Two of these guide the 12 mm shaft of a small air-driven pump: 16,000 a year. Datum: the shaft's axis and the housing's flat floor.

Below the floor is a bore of 15.6 mm that narrows to 15.5 mm at 5 mm depth, where an O-ring lies that the part must keep in. Above it, the face that ends the shaft's stroke must stand 2.5 mm over the floor; a steel hub of 11 mm radius lands there with up to 1,370 N.

A pilot pin runs parallel to the shaft, 14 mm to one side. Its 6.1 mm body ends near the floor in a 5.3 mm neck; a 45° shoulder, starting 1 mm above the floor, leads to a 4 mm stem that must pass through. Air pushes the pin outward with 27 N, and the part stops it. Air must also escape round the stem. The pin's own O-ring lies in a recess 8.65 mm across and 2 mm deep, open at the floor; the part must keep it in too.

On the pin's side the housing takes two 3 mm countersunk screws, 19 mm from the axis and ±7 mm across. Ribs leave 25 mm radius there, 19.5 mm elsewhere.

Acetal runs well on steel and can be moulded to size, so the bearing needs no machining.

A spigot 5 mm long and 15.4 mm across fits the housing and closes the O-ring's gland. The bore is 12.2 mm, for 0.2 mm of play. The 2.5 mm flange has a radius of 10 mm round the shaft. The hub lands on it from 6.1 to 10 mm radius, about 197 mm², so 1,370 N gives 7 MPa.

The flange widens on one side to cover the pilot pin and its O-ring. There a 6.3 mm guide narrows through a 45° cone to 4.5 mm. The pin's shoulder seats in the cone, and the 4 mm stem passes with 0.25 mm all round for the escaping air.

Two 3.3 mm holes take the screws. Their countersinks put the heads 0.2 mm below the face, out of the way of moving parts. The ears are rounded and stay inside the 25 mm radius.

The model, in CadQuery:

```python
"""Bearing."""

import cadquery as cq

DRAFT = 0.6
PIN_Y = -14
PIN_D = 6.1
PIN_RAMP = (-0.3, 1)
PIN_NECK_D = 5.3
PIN_HEAD_D = 4
SHAFT_D = 12
BEARING_D = 15.5
BEARING_L = 5
BEARING_FLANGE = 2.5
BEARING_FLANGE_R = 10
KEEPER_Y = -19
KEEPER_Z = 7
KEEPER_D = 3
KEEPER_HEAD_D = 5.6
KEEPER_SUNK = 0.2
SIDES = (1, -1)


def corners_at(u):
    """Selects the outline's corners at u, on both sides of the first axis."""
    return cq.selectors.BoxSelector((u - 0.1, -20, -1), (u + 0.1, 20, 1))


ear_y, ear_z, guide = KEEPER_Y - 4, KEEPER_Z + 4, PIN_D + 0.2

half = [(-6, 6), (-12.5, 6), (KEEPER_Y + 3, ear_z), (ear_y, ear_z)]
corners = half + [(u, -v) for u, v in reversed(half)]
ears = (
    cq.Sketch()
    .polygon(corners + corners[:1])
    .vertices(corners_at(-12.5))
    .fillet(2)
    .reset()
    .vertices(corners_at(KEEPER_Y + 3))
    .fillet(3)
    .reset()
    .vertices(corners_at(ear_y))
    .fillet(3.8)
    .reset()
)

flange = (
    cq.Workplane("XY")
    .circle(BEARING_FLANGE_R)
    .extrude(BEARING_FLANGE, taper=DRAFT)
    .union(cq.Workplane("XY").placeSketch(ears).extrude(BEARING_FLANGE, taper=DRAFT))
)
boss = (
    cq.Workplane(cq.Plane((0, 0, 0), (1, 0, 0), (0, 0, -1)))
    .circle((BEARING_D - 0.1) / 2)
    .extrude(BEARING_L, taper=DRAFT)
)
bore = (
    cq.Workplane("XY", origin=(0, 0, -BEARING_L))
    .circle((SHAFT_D + 0.2) / 2)
    .extrude(BEARING_L + BEARING_FLANGE)
)

cone = PIN_RAMP[1] - (guide - PIN_NECK_D) / 2  # the pin's shoulder seats in a cone
head_r = (PIN_HEAD_D + 0.5) / 2
pin_hole = (
    cq.Workplane("XZ", origin=(PIN_Y, 0, 0))
    .polyline(
        [
            (0, 0),
            (guide / 2, 0),
            (guide / 2, cone),
            (head_r, cone + guide / 2 - head_r),
            (head_r, BEARING_FLANGE),
            (0, BEARING_FLANGE),
        ]
    )
    .close()
    .revolve(360, (0, 0), (0, 1))
)

bearing = (
    flange.union(boss)
    .cut(bore)
    .cut(pin_hole)
    .copyWorkplane(cq.Workplane("XY", origin=(0, 0, BEARING_FLANGE)))
    .pushPoints([(KEEPER_Y, s * KEEPER_Z) for s in SIDES])
    .cskHole(KEEPER_D + 0.3, KEEPER_HEAD_D + 2 * KEEPER_SUNK, 90)
)

result = bearing
```
